The battery hatch of a model airplane is soft foam, 226 mm long. It needs a stiff piece under it that holds it shut in flight and lets a pilot lift it off without tools. Measure from the hatchway's front edge and the centre line.

- The hatch has an opening 38 mm wide from 23.5 to 196.5 mm, with rounded ends; keep it clear.
- The bay below is 41 mm wide at the front edge, 44.5 at 32 mm and 47 from 67 mm on.
- Ahead of the edge, the body's deck overhangs by 11 mm, 0.3 mm above the hatch's underside.
- A ledge from 210 to 227 mm lies 2 mm below the hatch's underside. It holds two 6 × 2 mm magnets, at 218 mm and 13 mm each side; their partners belong in this piece.
- A battery strap, 38 mm wide and 20 long, centred at 47 mm, may rise into its level.
- 1,500 a year.

The ledge leaves exactly 2 mm, so I use 2 mm birch plywood, cut by laser. It is stiff enough to hold foam flat, bonds well and needs no mould.

The front is held by shape. A tongue, 24 mm wide and narrowing to 20, reaches 9 mm ahead of the hatchway's edge, under the overhanging deck. The rear is held by the magnets, in 6.2 mm holes that leave a glue line all round. To open the hatch, the pilot lifts the rear and draws it back.

The outline follows the bay, from 40.6 mm wide in front to 46.8 behind, so the hatch is stiffened almost to its edges. Inside, the frame follows the hatch's own opening. A window of 39.4 × 26 mm clears the strap and its overlap. It leaves 2.4 to 3.4 mm of wood each side, the narrowest place, which the bond to the hatch backs up. Outline corners have a 2 mm radius.

CAD program (build123d, mm):

```python
"""Hatch frame.

The origin is on the centre line, 128 mm ahead of the hatchway's front edge. A station is the distance aft of it, and y is minus the station.
z is up from the frame's underside; the top is bonded to the hatch.
"""

from build123d import *

PLY = 2
BOND = 0.1
HATCH_FRAME = [(20.3, 129), (22, 160), (23.4, 195), (23.4, 353)]  # half width, station
HATCH_TONGUE = (12, 119)
MAGNET_AT = (13, 346)
MAGNET_D = 6
CANOPY = [(141, 0), (144.5, 9.5), (153, 17), (162, 21), (179, 25), (196, 27), (230, 28), (298, 28), (318, 26), (327, 21.5), (332, 14.5), (335, 0)]  # station, half width
BATTERY = (35, 105, 33)
STRAP_S, STRAP_W, STRAP_T = 175, 20, 1.5


def outline(points, corner=0):
    with BuildSketch() as sketch:
        with BuildLine():
            Polyline(*points, close=True)
        make_face()
        if corner:
            fillet(sketch.vertices(), corner)
    return sketch.sketch


def plan(points, corner=0):
    """An outline seen from above, through (x, station)."""
    return outline([(x, -station) for x, station in points], corner)


def both_sides(points):
    return [*points, *((-x, y) for x, y in reversed(points))]


def canopy_plan(wider, longer):
    """The canopy's outline, grown by so much at its sides and at its ends."""
    (front, _), (rear, _), widest = CANOPY[0], CANOPY[-1], max(w for _, w in CANOPY)
    half = [(w * (1 + wider / widest), -(s + longer * (2 * s - front - rear) / (rear - front))) for s, w in CANOPY]
    return Face(Wire([Edge.make_spline([Vector(*p) for p in (half[0], *((-x, y) for x, y in half[1:-1]), *half[:0:-1])], periodic=True)]))


def cockpit():
    return canopy_plan(-9, -10.5)


(half, tip), front = HATCH_TONGUE, HATCH_FRAME[0][1]
with BuildPart() as part:
    with BuildSketch():
        add(plan(both_sides([(half - 2, tip), (half, front), *HATCH_FRAME]), 2))
        add(cockpit(), mode=Mode.SUBTRACT)
        with Locations((0, -STRAP_S)):  # room for the battery strap and its overlap
            RectangleRounded(BATTERY[0] + 2 * STRAP_T + 1.4, STRAP_W + 6, 2, mode=Mode.SUBTRACT)
        with Locations(*((x, -MAGNET_AT[1]) for x in (MAGNET_AT[0], -MAGNET_AT[0]))):
            Circle(MAGNET_D / 2 + BOND, mode=Mode.SUBTRACT)
    extrude(amount=PLY)

result = part.part
```
